Job: pass a finger's push through the wall of a round bicycle light to a switch inside, and keep splashes (IP44) out. It should click at no more than 5 N, within 1 mm, also with gloves on.

All heights are from the light's axis. The aluminium head has an outside radius of 16 mm. A 13.5 mm bore goes down to a flat seat at 12.7, with a 9 mm hole through the seat. Just above the seat a groove, 14 mm across and 0.8 mm high, runs round the bore. A rigid ring, 11.7 mm outside, 9 mm inside and 1.3 mm high, will stand on the seat inside your piece. The switch's top is at 11.3 and travels 0.25 mm.

Assembly is from outside, with the ring already inside the piece. 30,000 a year, used from frost to summer sun.

Silicone of 60 Shore A stays soft in frost and springs back by itself, so one compression-moulded piece is key, return spring and seal.

It is a cup. The 1.2 mm crown follows the head's curve and stands 0.4 mm proud, which a gloved finger can find. A 3 mm stem hangs from its middle and ends 0.2 mm above the switch, so the switch is not held pressed.

The skirt is 1.1 mm thick. Between ring and bore it has 0.9 mm, a squeeze of 18% that seals whether or not the crown is moving.

A bead at the foot, 13.8 mm across, lies in the groove and keeps the button from being pulled out. Below the bead the foot tapers to 13 mm, which leads it into the bore.

CAD program (CadQuery, mm):

```python
"""Button. A cup whose crown follows the head; the bead at its foot is ramped for the way in."""

import cadquery as cq

PLAY = 0.2
HEAD_D = 32
BUTTON_D = 13.5
BUTTON_PROUD = 0.4
SEAT_Z = 12.7
BEAD_D, BEAD_H, BUTTON_WALL, STEM_D = 13.8, 0.7, 1.2, 3
TAPE_T = 0.1
ROOF_TOP = 8.4
BOARD_T = 0.8
SWITCH_H = 2
BOARD_Z = ROOF_TOP + TAPE_T
BOARD_TOP = BOARD_Z + BOARD_T

top, tip = HEAD_D / 2 + BUTTON_PROUD, BOARD_TOP + SWITCH_H + PLAY
r, bead_top = (BUTTON_D - PLAY) / 2, SEAT_Z + BEAD_H

hollow = (
    cq.Workplane("XY")
    .circle(BUTTON_D / 2 - BUTTON_WALL)
    .extrude(top)
    .intersect(cq.Workplane("XZ").circle(top - BUTTON_WALL).extrude(BUTTON_D / 2, both=True))
)
stem = (
    cq.Workplane("XY", origin=(0, 0, tip))
    .circle(STEM_D / 2)
    .extrude(top - BUTTON_WALL / 2 - tip, taper=-3)
)
button = (
    cq.Workplane("XZ")
    .polyline([(0, SEAT_Z), (r - 0.15, SEAT_Z), (BEAD_D / 2, bead_top), (r, bead_top), (r, HEAD_D), (0, HEAD_D)])
    .close()
    .revolve(360, (0, 0, 0), (0, 1, 0))
    .intersect(cq.Workplane("XZ").circle(top).extrude(HEAD_D / 2, both=True))
    .cut(hollow)
    .union(stem)
)

result = button
```
